Datum: the middle of the dispenser's back edge, on the deck; x points to the front, y across.

- Fixes a cup dispenser to a kiosk's deck, which is 2 mm stainless sheet.
- The dispenser's wall is a U of 1.5 mm steel, which stands on top. Outside it is 340 mm wide and 158 mm deep, with 16 mm radii at its two back corners.
- Screws come from below, because the inside must stay clear for cups: M4 × 6 button heads at x 40 and 133, y ±152.
- A cable hole of 30 mm in the deck lies at x 32, y −10.
- Load: 80 N of weight, centred about x 125.
- Splashes, daily wiping.
- Needed: 150 a year.

With the screws coming from below, the base itself has to hold the threads. An M4 × 6 screw uses 2 mm in the deck and has 4 mm left, so the plate is 4 mm thick: nearly six turns, with the tip flush and nothing standing up among the cups.

The outline follows the wall that is welded on, 340 × 158 mm with 16 mm back corners. The seam then runs along one edge and no ledge collects spills. The weight acts at about x 125, inside the plate, so the dispenser doesn't tip forward and the screws mainly keep it in place.

The blank is laser-cut from S235, since DC01 is seldom rolled thicker than 3 mm, and the four holes are tapped M4 before welding. A 30 mm hole lines up with the deck's cable hole. Once the wall is on, the whole dispenser is powder-coated, with plugs in the four threads to keep the powder out.

The model, in CadQuery:

```python
"""Cup base."""

import cadquery as cq

SIDES = (1, -1)

ARM_CABLE_HOLE = 30
DEPTH, LEG = 340, 158
DISPENSER_BASE_T, DISPENSER_CABLE_AT = 4, (32, -10)

DISPENSER_SCREWS = [(x, s * (DEPTH / 2 - 18)) for x in (40, LEG - 25) for s in SIDES]

BACK_R = 16

result = (
    cq.Workplane("XY")
    .box(LEG, DEPTH, DISPENSER_BASE_T, centered=(False, True, False))
    .edges("|Z and <X")
    .fillet(BACK_R)
    .cut(cq.Workplane("XY").pushPoints(DISPENSER_SCREWS).circle(4 / 2).extrude(DISPENSER_BASE_T))
    .cut(cq.Workplane("XY").moveTo(*DISPENSER_CABLE_AT).circle(ARM_CABLE_HOLE / 2).extrude(DISPENSER_BASE_T))
)
```
